A brush hood is split where a support arm passes. This piece fills the 17 mm slit between two hood ribs and stands the hood on the arm. Positions are (forward, up) in mm from the brush axis.
- Arm: 15 mm thick, in the middle of the slit. Its level top edge is at 86, from −80 to −14, with M5 threads 15 mm deep at −70 and −24.
- Pipes of 20 mm pass through at (−46, 105) and (74, 81).
- An M5 bolt through both ribs passes at (−8, 110).
- The hood's outside is level at 126 from −52 to 28. It falls at 40° behind, and at 30° ahead for 72 mm.
- Bristles sweep a radius of 90.
- It carries half of a 5 kg hood and comes off from above.
- Sun and water; 200 a year.

This shape has a curved underside, two pipe holes one way and two deep screw wells the other. Milling it means several set-ups, and 200 a year won't carry a mould. I print it in PA12 powder and dye it black.

It is 17 mm wide and fills the slit. Its top follows the hood's line 1.5 mm inside, level with the ribs. Underneath, a flat foot stands on the arm's edge at 86. Ahead of the arm the underside runs at a radius of 95, 5 mm clear of the bristles.

The pipe holes are 20.4 mm, so the pipes thread through. The two M5 screws go down wells of 11 mm and clamp 12 mm of nylon. An M5 × 25 then reaches 13 mm into the arm. The first pipe passes between the wells with at least 6 mm of wall. The hood's 25 N share is light work for this section.

The part in CadQuery (millimetres):

```python
"""Narrow clip."""

from math import atan2, cos, degrees, radians, sin, tan
import cadquery as cq

CLEAR = {3: 3.4, 4: 4.5, 5: 5.5, 6: 6.6, 8: 9, 10: 11}
ARM_T = 15
NOSE_AT = (-14, 76)
SEAT_U, SEAT_W, CLIP_SCREWS = -80, 86, (-70, -24)
HOOD_T = 1.5
HOOD_TOP = 126
HOOD_FLAT = (-52, 28)
HOOD_BACK = -114
HOOD_SKIRT = -30
HOOD_BENDS, HOOD_FRONT, HOOD_LIP = (50, 40, 30, 45), 72, 12  # skirt, back, front and lip
IDLE_SLIT = ARM_T + 2
RIB_R = 95
RIB_BOLT = (-8, 110)
HOOD_TUBE_AT = (-46, 105)
SPRAY_AT = (74, 81)
HOOD_TUBE_D = 20


def polar(r, angle, about=(0, 0)):
    return (about[0] + r * cos(radians(angle)), about[1] + r * sin(radians(angle)))


def hood_line():
    """The hood's outside, from the skirt's edge over the top to the lip."""
    back = (HOOD_BACK, HOOD_TOP - (HOOD_FLAT[0] - HOOD_BACK) * tan(radians(HOOD_BENDS[1])))
    front = polar(HOOD_FRONT, -HOOD_BENDS[2], (HOOD_FLAT[1], HOOD_TOP))
    return [(HOOD_BACK, HOOD_SKIRT), back, (HOOD_FLAT[0], HOOD_TOP), (HOOD_FLAT[1], HOOD_TOP), front, polar(HOOD_LIP, -HOOD_BENDS[2] - HOOD_BENDS[3], front)]


HOOD_LINE = hood_line()


def on_hood(leg, along, inward=0):
    """A point (u, w) of the hood and its outward direction."""
    a, b = HOOD_LINE[leg], HOOD_LINE[leg + 1]
    way = degrees(atan2(b[1] - a[1], b[0] - a[0]))
    return polar(-inward, way + 90, polar(along, way, a)), polar(1, way + 90)


def rib(width):
    inside = [on_hood(k + 1, HOOD_T * tan(radians(a / 2)), HOOD_T)[0] for k, a in enumerate(HOOD_BENDS)]
    outline = [on_hood(0, 2, HOOD_T)[0], *inside, on_hood(4, 36, HOOD_T)[0], (50, 52), (-60, HOOD_SKIRT + 2)]
    return (
        cq.Workplane("XY")
        .polyline(outline).close().extrude(width)
        .edges("|Z").fillet(4)
        .moveTo(0, 0).circle(RIB_R).cutBlind(width)
        .pushPoints([HOOD_TUBE_AT, SPRAY_AT]).circle((HOOD_TUBE_D + 0.4) / 2).cutBlind(width)
        .pushPoints([RIB_BOLT]).circle(CLEAR[5] / 2).cutBlind(width)
    )


CLIP_GRIP = 12
width = IDLE_SLIT
screws = IDLE_SLIT / 2

clip = (
    rib(width)
    .moveTo(SEAT_U, SEAT_W).rect(NOSE_AT[0] - SEAT_U, 8, centered=False).extrude(width)
    .moveTo(SEAT_U - 100, SEAT_W - 150).rect(100, 300, centered=False).cutBlind(width)
    .moveTo(SEAT_U, SEAT_W - 200).rect(-SEAT_U, 200, centered=False).cutBlind(width)
)
for d, start in ((CLEAR[5], 0), (11, CLIP_GRIP)):
    clip = clip.cut(
        cq.Workplane("XZ", origin=(0, SEAT_W + start, screws))
        .pushPoints([(u, 0) for u in CLIP_SCREWS])
        .circle(d / 2)
        .extrude(-60)
    )

result = clip
```
